- Lifting point and panel support at the middle of each long side of a benchtop platform.
- Datum: the base plate's top face, and the inner face of the side panel.
- Base plate: a finger recess 70 mm long and 17.7 mm deep is cut into its edge. The part must roof it. Two M5 screws rise 7.2 mm out of the base, 10 mm behind the panel and 43 mm to each side of the middle.
- Side panel: two M3 screws at mid-length, 5 and 45 mm up, reach 5.7 mm past its inner face.
- Load: the platform weighs at most 25 kg and is lifted by both sides, so 123 N upwards on each roof.
- Room: 220 mm along the panel, 29 mm inwards, 56 mm up to a floating table.
- Dry indoor use, inside the case. Quantity: 400 a year.

Fingers push up on this part, and the panel needs something to screw to at mid-length. A plain block does both, so it is sawn from aluminium 6061-T6 flat bar and tapped in a jig, with no milling.

It is 100 mm long, which covers the 70 mm recess and leaves 15 mm on solid base at each end. The two M5 threads sit there, 8 mm beyond the recess. A width of 20 mm roofs the full 17.7 mm depth.

The height of 50 mm comes from the upper panel screw at 45 mm, and leaves at least 6 mm below the table. It is far more than lifting needs: 123 N in the middle of an 86 mm span gives 2.6 Nm, or 0.3 MPa in a 20 x 50 mm section.

The M5 threads are 10.5 mm deep for 7.2 mm of screw, the M3 threads 7 mm for 5.7 mm.

The model, in build123d:

```python
"""Side post. z = 0 is the bench under the platform's feet: the base plate's top face is at z = 13, the side panel's inner face at y = -10."""

from build123d import *

BASE_T = 10
FOOT_H = 3
SCREW_Z = (18, 58)
POST_H = 50
SIDE_POST_L = 100
SIDE_POST_W = 20
SIDE_POST_PITCH = 86
FLOOR = FOOT_H + BASE_T
END_THREAD = 10.5
M3_THREAD = 7
PITCH = {3: 0.5, 4: 0.7, 5: 0.8, 6: 1, 12: 1.5, 22: 1.5}


def each(outer, *inner):
    """Every inner place within every outer place."""
    return [a * b for a in outer for b in inner]


FLIP = Rot(180, 0, 0)
TO_FRONT = Rot(90, 0, 0)
SIDE_POST_HOLES = [Pos(s * SIDE_POST_PITCH / 2, 0) for s in (-1, 1)]
SIDE_POST_TAPS = [Pos(0, -SIDE_POST_W / 2, z) * TO_FRONT for z in SCREW_Z]


def boss(d, z0, z1, mode=Mode.ADD):
    with Locations((0, 0, (z0 + z1) / 2)):
        Cylinder(d / 2, abs(z1 - z0), mode=mode)


def bore(d, z0, z1):
    boss(d, z0, z1, Mode.SUBTRACT)


def tapped(d, depth):
    """A blind thread down from each place, drilled two pitches deeper."""
    bore(d, 0, -depth)
    bore(d - PITCH[d], 0, -depth - 2 * PITCH[d])


with BuildPart() as p:
    with BuildSketch(Plane.XY.offset(FLOOR)):
        Rectangle(SIDE_POST_L, SIDE_POST_W)
    extrude(amount=POST_H)
    with Locations(each(SIDE_POST_HOLES, Pos(Z=FLOOR) * FLIP)):
        tapped(5, END_THREAD)
    with Locations(SIDE_POST_TAPS):
        tapped(3, M3_THREAD)

result = p.part
```
